- A bright accent that carries the line of a car's grille outward across the foot of the right headlamp. 500 a year.
- Datum: x rearward from the front axle, y right from the centre, z from the road.
- It lies on a plastic tail of the grille's backing: 26 mm high at y = 600 (z = 789 to 815), 11 mm high at y = 690 (z = 800 to 811), where the tail ends.
- The bright line must hide that tail to within 1 mm and run on to about y = 765.
- The nose sweeps back here, from x = -741 at y = 606 to about x = -640 at y = 765.
- The grille frame's outer corner has a radius of 14 and, where it stands on the backing, reaches about y = 593 at z = 799. From there its sides run inward, one up at 34 degrees and one down at 53.
- Beyond the tail, the headlamp's lens lies about 4 mm behind.
- No load but washing brushes. Stones and road salt.

It must stay bright among salt and stones, so I choose solid stainless steel 304, polished, which has no plating to chip. The nose falls back about 110 mm over the blade's length and also curves in height. A small press tool therefore draws it from a laser-cut blank.

The blade is 24 mm high at y = 606 and tapers to 9 mm at its tip. At y = 690 it is still about 16 mm high, so it covers the 11 mm tail above and below. Beside the grille, less than 1 mm of the tail shows above and below. Its inner end has a notch for the grille frame's corner. The frame ends at y = 593, so a shallow notch with its root at y = 606 would leave up to 13 mm of bare plastic between them, where 1 mm is allowed. The notch therefore reaches in to y = 594, with a radius of 15 and sides parallel to the frame's, and follows the corner within 1 mm. Beside it the steel runs in to y = 578 above, where it ends blunt, 2.5 mm high, and to y = 588 below.

The last 75 mm across the car stand free in front of the lens; along the swept steel that is 92 mm. Alone, the steel is too weak for this overhang. Its curve over the height is under 0.1 mm deep and adds nothing, so the section at the tail's end has a modulus of 16 x 0.8² / 6 = 1.7 mm³. At 210 MPa it yields under 360 N mm: a brush or cloth that catches the tip and pulls it square off the lens with 4 N bends it for good. A black double-sided acrylic foam pad, 25 mm long along the steel and 6 mm high, therefore fills the 4.4 mm between blade and lens from y = 740 to 760. It is two layers of 2.3 mm tape, stuck to the blade first and pressed on the lens as the grille is fitted. The blade hides it from the front. The tip now bends over the pad's middle, 19 mm away, where the modulus is 10.4 x 0.8² / 6 = 1.1 mm³. It yields at 210 x 1.1 / 19 = 12 N, three times as much. The pad then holds about 17 N on its 150 mm², or 0.11 MPa, and such tape tears at about 0.5 MPa. A harder pull still bends the tip. Whoever takes off the grille or the headlamp must first cut the pad with a wire. The tip's corners have 2 mm radii for hands and cloths.

The model, in build123d:

```python
"""Right grille blade."""

import functools
import math
from bisect import bisect
from collections import namedtuple
from build123d import *
from OCP.Approx import Approx_IsoParametric
from OCP.BRepBuilderAPI import BRepBuilderAPI_MakeFace
from OCP.GeomAPI import GeomAPI_PointsToBSplineSurface
from OCP.TColgp import TColgp_Array2OfPnt

WHEELBASE = 2750
SKIN = 0.8
ARCHES = ((-15, 350, 410), (WHEELBASE, 335, 400))  # centre x, centre z, radius of the opening
ARCH_CROWNS = (10, 0)
HANDLES = ((1520, 905), (2480, 940))  # x, z


def curve(*rows):
    """A fair line through rows of (place, value): a natural cubic spline that runs on straight at its ends."""
    xs, ys = zip(*rows)
    n, h = len(xs), [b - a for a, b in zip(xs, xs[1:])]
    bend, lean = [0.0] * n, [0.0] * n
    for i in range(1, n - 1):
        pivot = 2 * (h[i - 1] + h[i]) - h[i - 1] * lean[i - 1]
        lean[i] = h[i] / pivot
        bend[i] = (6 * ((ys[i + 1] - ys[i]) / h[i] - (ys[i] - ys[i - 1]) / h[i - 1]) - h[i - 1] * bend[i - 1]) / pivot
    for i in range(n - 2, 0, -1):
        bend[i] -= lean[i] * bend[i + 1]
    slope = [(ys[i + 1] - ys[i]) / h[i] - h[i] * (2 * bend[i] + bend[i + 1]) / 6 for i in range(n - 1)]
    last = slope[-1] + h[-1] * bend[-2] / 2

    def value(x):
        i = bisect(xs, x) - 1
        if i < 0:
            return ys[0] + slope[0] * (x - xs[0])
        t = x - xs[i]
        if i == n - 1:
            return ys[i] + last * t
        return ys[i] + t * (slope[i] + t * (bend[i] / 2 + t * (bend[i + 1] - bend[i]) / (6 * h[i])))

    return value


def ease(v, start, end):
    """0 at start, 1 at end, and an S between."""
    t = min(max((v - start) / (end - start), 0), 1)
    return t * t * t * (10 + t * (6 * t - 15))


def ridge(v, half):
    return ease(abs(v), half, 0)


def blend(a, b, size):
    """The larger of a and b, with the corner between them rounded."""
    near = max(size - abs(a - b), 0) / size
    return max(a, b) + near**3 * size / 6


FLANK = curve((100, 850), (250, 884), (400, 900), (600, 910), (800, 917), (900, 914), (980, 896), (1060, 862), (1140, 826), (1300, 752), (1500, 640), (1700, 505))  # z, half width
WAIST = curve((-900, 40), (-400, 14), (200, 2), (1400, 0), (2500, 2), (3000, 8), (3600, 55))  # x, how far the flank draws in
BELT = curve((-900, 960), (0, 1015), (560, 1052), (1200, 1080), (1750, 1098), (2400, 1120), (3600, 1150))  # x, z of the window sills
BONNET = curve((-1000, 835), (-820, 925), (-700, 972), (-500, 1036), (-200, 1100), (100, 1137), (400, 1156), (900, 1160))  # x, z on the centre line
ROOF = curve((0, 900), (380, 1132), (800, 1358), (1150, 1503), (1340, 1556), (1600, 1597), (1900, 1613), (2300, 1604), (2800, 1550), (3200, 1476), (3700, 1360))
NOSE = curve((100, -815), (230, -872), (330, -884), (450, -890), (540, -892), (620, -880), (750, -876), (850, -858), (950, -815), (1100, -720))  # z, x on the centre line
NOSE_SWEEP = curve((-220, 13), (0, 0), (220, 13), (400, 50), (500, 84), (600, 128), (700, 184), (800, 256), (900, 350))  # y, how far the nose falls back
TAIL = curve((150, 3450), (330, 3552), (520, 3590), (680, 3582), (790, 3556), (950, 3552), (1070, 3534), (1160, 3488), (1300, 3374), (1450, 3226), (1700, 2940))
SCALLOP = curve((500, 800), (650, 690), (850, 545), (1200, 520), (1700, 560), (2200, 690), (2400, 760))  # x, z of the light catcher in the doors


def flank(x, z):
    """Half the width."""
    y = FLANK(z - (BELT(x) - 1080) * ease(z, 500, 1000)) - WAIST(x) - 90 * ease(x, 2100, 3700) * ease(z, 1000, 1500)
    for (cx, cz, r), swell in zip(ARCHES, ARCH_CROWNS):
        y += (19 + swell * ridge(x - cx, 300)) * ease(math.hypot(x - cx, max(z - cz, 0)), r + 190, r + 10)  # flares
    if 480 < x < 2420:
        y -= 20 * ease(x, 520, 900) * ease(x, 2400, 1900) * ease(z - SCALLOP(x), -70, 15) * ease(z - SCALLOP(x), 330, 0)
    for cx, cz in HANDLES:
        y -= 15 * ridge(math.hypot((x - cx) * 0.75, z - cz - 14), 72)  # finger dishes
    return y + 6 * ridge(z - BELT(x) + 140, 110) * ease(x, -200, 300)  # shoulder line


def crown(x, y):
    """The height of bonnet, windscreen and roof."""
    bonnet = BONNET(x) - y * y * (1.5e-4 + 0.2e-4 * ease(x, -300, -800)) - 45 * ease(x, 450, 900)
    bonnet += 11 * ridge(y - 420 - 0.17 * x, 120) * ease(x, -780, -450) + 5 * ridge(y, 130) * ease(x, 300, -300)  # swages
    return blend(bonnet, ROOF(x) - y * y * (1.35e-4 + 0.55e-4 * ease(x, 1600, 600)), 50)


def nose(y, z):
    return NOSE(z) + NOSE_SWEEP(y)


def body(x, y, z):
    """Below nought inside the body, above it outside."""
    y = abs(y)
    walls = blend(y - flank(x, z), 0.85 * (nose(y, z) - x), 210) if x < 1400 else blend(y - flank(x, z), 0.9 * (x + y * y * 1.7e-4 - TAIL(z)), 300 - 80 * ease(z, 900, 1250))
    return blend(walls, z - crown(x, y), 100 + 70 * ease(x, -800, -200) - 60 * ease(x, 300, 800))


def meet(form, start, way, guess=900.0):
    """How far a ray runs from inside a form to its skin."""
    off = lambda t: form(start[0] + t * way[0], start[1] + t * way[1], start[2] + t * way[2])
    near, far = guess - 20, guess + 20
    while (low := off(near)) > 0:
        near, far = near - 60, near
    while (high := off(far)) < 0:
        near, low, far = far, high, far + 60
    for _ in range(40):
        t = near - low * (far - near) / (high - low)
        if abs(miss := off(t)) < 1e-5:
            break
        near, low, far, high = (t, miss, far, high / 2 if abs(miss) > abs(low) / 2 else high) if miss < 0 else (near, low / 2 if miss > high / 2 else low, t, miss)
    return t


def spaced(start, end, step):
    count = max(round(abs(end - start) / step), 3)
    return [start + (end - start) * k / count for k in range(count + 1)]


def net(form, across, stations, first, last, count):
    """Sections of a form, square to the axis "across". In each, rays fan out from first to last, both (u, v, angle) or
    functions of the station; u and v are the other two axes in order. Each point comes with its inward normal."""
    put = lambda s, u, v: {"x": (s, u, v), "y": (u, s, v), "z": (u, v, s)}[across]
    sections = []
    for s in stations:
        ends, reach, points = [e(s) if callable(e) else e for e in (first, last)], 600.0, []
        for k in range(count + 1):
            u, v, angle = (a + (b - a) * k / count for a, b in zip(*ends))
            start, way = put(s, u, v), put(0, math.cos(math.radians(angle)), math.sin(math.radians(angle)))
            reach = meet(form, start, way, reach)
            at = [a + reach * b for a, b in zip(start, way)]
            points.append((Vector(at), -facing(form, at)))
        sections.append(points)
    return sections


def facing(form, at):
    """The outward normal of a form."""
    x, y, z = at
    return Vector(form(x + 1, y, z) - form(x - 1, y, z), form(x, y + 1, z) - form(x, y - 1, z), form(x, y, z + 1) - form(x, y, z - 1)).normalized()


def surface(sections, depth):
    """The fair face through the sections, at a depth under them."""
    grid = TColgp_Array2OfPnt(1, len(sections), 1, len(sections[0]))
    for i, points in enumerate(sections, 1):
        for j, (at, step) in enumerate(points, 1):
            grid.SetValue(i, j, (at + step * (depth(*at) if callable(depth) else depth)).to_pnt())
    fit = GeomAPI_PointsToBSplineSurface()
    fit.Interpolate(grid, Approx_IsoParametric, False)
    return Face(BRepBuilderAPI_MakeFace(fit.Surface(), 1e-7).Face())


def skin(sections, top, bottom):
    """What lies between two depths under the sections."""
    outer, inner = surface(sections, top), surface(sections, bottom)
    return Solid(Shell([outer, inner, *(Face.make_surface_from_curves(a, b) for a, b in zip(outer.edges(), inner.edges()))]))


def turn_at(corners, k):
    """The ways back and on from a corner, and half the angle between them."""
    at = Vector(*corners[k][:2])
    back, on = ((Vector(*corners[(k + step) % len(corners)][:2]) - at) for step in (-1, 1))
    return back, on, max(min(math.radians(back.get_angle(on)), math.pi - 1e-6), 1e-6) / 2


def settled(corners):
    """Corners as (u, v, radius), with no radius larger than its sides allow."""
    out = []
    for k, c in enumerate(corners):
        back, on, half = turn_at(corners, k)
        out.append((c[0], c[1], min(c[2], 0.48 * min(back.length, on.length) * math.tan(half), 20000) if len(c) > 2 else 0))
    return out


def edges_round(corners):
    """The arcs and lines of an outline, in the order of its corners."""
    arcs, ends = [], []
    for k, (u, v, r) in enumerate(settled(corners)):
        back, on, half = turn_at(corners, k)
        at, back, on = Vector(u, v), back.normalized(), on.normalized()
        ends.append((at + back * (r / math.tan(half)), at + on * (r / math.tan(half))))
        if r:
            arcs.append(Edge.make_three_point_arc(ends[k][0], at + (back + on).normalized() * (r / math.sin(half) - r), ends[k][1]))
    return arcs + [Edge.make_line(ends[k - 1][1], ends[k][0]) for k in range(len(ends))]


def outline(corners):
    """A face through corners (u, v) or (u, v, radius)."""
    face = Face(Wire(edges_round(corners)))
    return face if face.normal_at().Z > 0 else -face


def prism(corners, along, start, end, draft=0):
    """An outline or a face pushed along an axis; its corners are (y, z), (x, z) or (x, y). With draft it narrows toward its end."""
    plane, way = {"x": (Plane.YZ, 1), "y": (Plane.XZ, -1), "z": (Plane.XY, 1)}[along]
    face, run = plane.offset(way * start) * (corners if isinstance(corners, Face) else outline(corners)), plane.z_dir * (way * (end - start))
    return Solid.extrude_taper(face, run, draft) if draft else Solid.extrude(face, run)


Panel = namedtuple("Panel", "sections top bottom trims holes", defaults=[()])


def cropped(panel, margin=30):
    """As much of a panel's sections as its outlines need."""
    boxes = [prism(*trim).bounding_box() for trim in panel.trims]
    near = lambda at: all(lo - margin < v < hi + margin for box in boxes for v, lo, hi in zip(at, box.min, box.max))
    rows, columns = zip(*((i, j) for i, points in enumerate(panel.sections) for j, (at, _) in enumerate(points) if near(at)))
    return [points[max(min(columns) - 2, 0):max(columns) + 3] for points in panel.sections[max(min(rows) - 2, 0):max(rows) + 3]]


def stencil(panel):
    """The room that a panel's outlines leave."""
    with BuildPart() as room:
        add(prism(*panel.trims[0]))
        for trim in panel.trims[1:]:
            add(prism(*trim), mode=Mode.INTERSECT)
        for hole in panel.holes:
            add(prism(*hole), mode=Mode.SUBTRACT)
    return room.part


def trimmed(panel):
    with BuildPart() as piece:
        add(skin(cropped(panel), panel.top, panel.bottom), clean=False)
        add(stencil(panel), mode=Mode.INTERSECT, clean=False)
    return piece.part


BOND = 0.08  # between faces that are bonded or lap-welded
GRILLE_BLADE = [(-578, 817.5), (-606, 814, 10), (-765, 812, 2), (-765, 803, 2), (-606, 790, 10), (-585, 783)]
GRILLE_NOTCH = [(-600.5, 800, 15), (-536, 844), (-523, 699)]  # follows the corner of the grille's frame within 1 mm


@functools.cache
def nose_net():
    return net(body, "z", spaced(190, 1000, 19), (-230, -300, -80), (-230, 300, -280), 124)


AHEAD = ("x", -1000, -100)  # what is trimmed as seen from the front
GRILLE_BACK_T = 4
GRILLE_SEAT = -GRILLE_BACK_T - BOND


def grille_blade():
    """The bright strip that runs on from the grille under a headlamp."""
    # The foam pad behind its free end is stuck on, and not drawn
    return Panel(nose_net(), GRILLE_SEAT - SKIN, GRILLE_SEAT, [(GRILLE_BLADE, *AHEAD)], [(GRILLE_NOTCH, *AHEAD)])


def make_left_grille_blade():
    return trimmed(grille_blade())


piece = make_left_grille_blade()

result = mirror(piece, Plane.XZ)
```
